Three leads must leave a drone's dry hull for a speed controller in the flooded arm, without letting water in along the jackets or between the strands.

The hull is a tube, 112 mm outside. Each port is a Ø14.2 hole with a Ø20 spot face 55 mm from the hull's axis. A sealing washer, 14 × 19 mm, lies on that face and is 0.8 mm thick when squeezed. Inside, a saddle offers a flat seat 51 mm from the axis for an M14 × 1 nut, 3 mm high. The leads are two of Ø3.5 and one of Ø2, and go on to a controller that begins 76 mm from the axis.

Pressure is 29 kPa from outside and up to 50 kPa from inside. The leads are fitted and sealed at the bench; the part then goes in from outside. We need twenty a year.

The pressure load is only about 8 N, so leakage along the leads governs. I seal them by potting: a cup 9.5 mm wide and 16 mm deep is filled with epoxy around all three. Epoxy around the jackets alone would leave the way between the strands open. Before potting, every conductor is therefore bared for 5 mm halfway down the cup and soaked through with solder, which leaves 5.5 mm of jacket in the epoxy at either end. The bare lengths must be held apart until the epoxy has set, or they could short the battery. ABS bonds well to epoxy, does not corrode and turns easily from bar.

The cup starts in the 19 mm head outside the hull and runs on into the threaded shank. The head can therefore be just 9.7 mm long, ending 65.5 mm from the axis and leaving the leads 10 mm before the controller. A 2 mm floor closes the cup. Its drilled holes of 3.6 and 2.1 mm hold the leads in place and keep the epoxy in.

The shank is M14 × 1 and 8.3 mm long, so it passes right through the nut. A relief 12.6 mm across under the head lets the head sit flat on its washer, and still leaves 1.5 mm of wall around the cup.

The model, in FreeCAD:

```python
"""Penetrator. It belongs to its speed controller. The leads, with roughened polyurethane jackets, fit the holes in its floor, and the deep cup is filled with epoxy.
Its head bears on z = 0, and X points down."""

import FreeCAD as App
import Part
from FreeCAD import Vector

PORT_THREAD, PORT_SHANK, PORT_RELIEF, PORT_HEAD_D, PORT_HEAD_L, PORT_CUP_D, PORT_CUP = 14, 8.3, (12.6, 2), 19, 9.7, 9.5, 16
PORT_HOLES = {"left": (2.2, 0, 3.6), "right": (-2.2, 0, 3.6), "signal": (0, 3.3, 2.1)}  # across, up, diameter


def turned(*outline):
    """A body of revolution about Z from its (radius, height) corners."""
    points = [Vector(x, 0, z) for x, z in outline]
    face = Part.Face(Part.makePolygon(points + points[:1]))
    return face.revolve(Vector(0, 0, 0), Vector(0, 0, 1), 360)


r, head, (relief, relief_l) = PORT_THREAD / 2, PORT_HEAD_D / 2, PORT_RELIEF
body = turned((0, -PORT_SHANK), (r - 0.7, -PORT_SHANK), (r, 0.7 - PORT_SHANK), (r, -relief_l), (relief / 2, -relief_l), (relief / 2, 0), (head, 0), (head, PORT_HEAD_L),
              (PORT_CUP_D / 2, PORT_HEAD_L), (PORT_CUP_D / 2, PORT_HEAD_L - PORT_CUP), (0, PORT_HEAD_L - PORT_CUP))
for across, up, d in PORT_HOLES.values():
    body = body.cut(Part.makeCylinder(d / 2, 20, Vector(-up, across, -10)))

result = body
Part.show(result)
```
